A plastic cap closes the rear of a cast drum on a robot arm that works among coffee and steam, and the joint between them has to keep splashes out to IP54. The drum is 120 mm across with a 113 mm bore, and its rim is cut on a plane 17° off square.

With its four M3 screws home, the cap stands 1.7 mm off that rim; a lip on the cap enters the bore. Dealers take the cap off for service, and the plastic must not be bowed by the seal's push. We use 1,200 seals a year in rooms up to 40 °C.

Four small screws through plastic can't squeeze a hard seal evenly, so the gasket is closed-cell foam. It is 2.5 mm thick and set to 1.7 mm, about a third, which takes up an uneven painted rim with little force.

The slanted cut makes the rim an oval: the long way is the drum's diameter divided by cos 17°. The gasket follows it at 124.9 × 119.4 mm outside and is 3.2 mm wide. That keeps it 0.3 mm inside the drum's outline, so it doesn't show, and brings its inner edge to the bore without catching the cap's lip.

A flat ring with no screw holes suits a steel-rule die, which costs little and cuts a year's need quickly.

The part in FreeCAD (millimetres):

```python
"""Large cap gasket."""

import math
import FreeCAD as App
import Part
from FreeCAD import Vector

SLANT = 17
GASKET_T = 2.5
GASKET_W = 3.2
rim_r = 60

stretch, r = 1 / math.cos(math.radians(SLANT)), rim_r - 0.3


def elliptic_disc(x_radius, y_radius):
    edge = Part.Ellipse(Vector(0, 0, 0), x_radius, y_radius).toShape()
    return Part.Face(Part.Wire([edge])).extrude(Vector(0, 0, GASKET_T))


gasket = elliptic_disc(r * stretch, r).cut(elliptic_disc(r * stretch - GASKET_W, r - GASKET_W))

result = gasket
Part.show(result)
```
